Inside a nitrogen cabinet, filtered gas falls through a rack of pods and rises again in a duct at the back. A wall has to part the two and let the gas through at its foot.

- Chamber 997 mm wide between the sides, 1493.5 mm from floor to roof
- The roof's supply slots end 306.5 mm behind the face of the cabinet's front frame and its return opening starts at 375 mm; the wall stands between them
- Gas flow 265 m³/h
- Three pod columns, centred at 0 and ±300 mm, with 275 mm clear between their posts
- A removable grille in each column, 246 mm wide and 184 mm high, its lower edge 3 mm over the floor, held by two M4 thumb screws 230 mm apart and 95 mm up
- The duct is wiped from the front, with the grilles off
- When the wall is fitted, the cabinet's back is still open
- 120 cabinets a year

The wall is one sheet of 1.5 mm 304, laser-cut, folded at both sides and TIG-welded in. It stands 315 mm behind the face of the front frame, just past the supply slots, which leaves the most depth for the duct.

The side flanges are 20 mm deep and point backward. The welder reaches them through the open back, and the face towards the pods stays plain.

Each column has an opening 212 mm wide and 170 mm high. Together they give 3 × 0.212 × 0.170 = 0.108 m², so 0.074 m³/s passes at about 0.7 m/s before the grilles narrow it. The openings run right down to the floor. With a sill, dirt and wash water would stay behind it, out of the wiper's reach.

The grilles lap the openings by 17 mm at the sides. In that lap lie 5.4 mm holes for clinch nuts, since 1.5 mm sheet is too thin to hold a thread that is used at every cleaning.

CAD program (OpenSCAD, mm):

```openscad
// Duct wall. Its openings reach down to the floor, so that the duct is wiped out through them.
// y = 0 is the face towards the pods, 315 mm behind the face of the front frame, and y runs to the rear; z = 0 is the chamber's floor.

$fn = 96;

SHEET = 1.5;
CORNER = 3;  // radius of laser-cut corners
CLINCH_HOLE = 5.4;  // M4
WIDTH = 1000;
BASE_Z = 105;
BODY_H = 1540;
END_RAIL = 45;
HALF = WIDTH / 2;
INNER = HALF - SHEET;
FLOOR_Z = BASE_Z + END_RAIL;
ROOF_Z = BASE_Z + BODY_H;
CHAMBER_H = ROOF_Z - SHEET - FLOOR_Z;
WALL_FLANGE = 20;
// the return duct is cleaned from the front, behind each column's grille
RETURN_OPENING = [212, 170];
GRILLE = [246, 184];
GRILLE_SCREWS = 230;
RETURN_Z = GRILLE[1] / 2 + 3;
COLUMNS = 3;
COLUMN_PITCH = 300;
POST_XS = [for (i = [0 : COLUMNS]) (i - COLUMNS / 2) * COLUMN_PITCH];
TRAY_XS = [for (i = [0 : COLUMNS - 1]) POST_XS[i] + COLUMN_PITCH / 2];
BEND = 2 * SHEET;  // outer radius of the bends
eps = 0.01;

// The area between the flanges, up to y = top, with its two lower corners rounded about the bend centres.
module channel(r, top) {
    x = INNER - BEND;
    hull() {
        for (side = [-1, 1])
            translate([side * x, BEND]) circle(r);
        translate([-x - r, BEND]) square([2 * (x + r), top - BEND]);
    }
}

module folded() {
    difference() {
        channel(BEND, WALL_FLANGE);
        channel(BEND - SHEET, WALL_FLANGE + eps);
    }
}

module rounded_rectangle(size, r) {
    offset(r) square([size[0] - 2 * r, size[1] - 2 * r], center = true);
}

module openings() {
    for (x = TRAY_XS)
        translate([x, 0]) {
            rounded_rectangle([RETURN_OPENING[0], 2 * RETURN_OPENING[1]], CORNER);
            for (side = [-1, 1])
                translate([side * GRILLE_SCREWS / 2, RETURN_Z]) circle(CLINCH_HOLE / 2);
        }
}

module wall() {
    difference() {
        linear_extrude(CHAMBER_H) folded();
        translate([0, SHEET + eps, 0])
            rotate([90, 0, 0])
                linear_extrude(SHEET + 2 * eps) openings();
    }
}

wall();
```
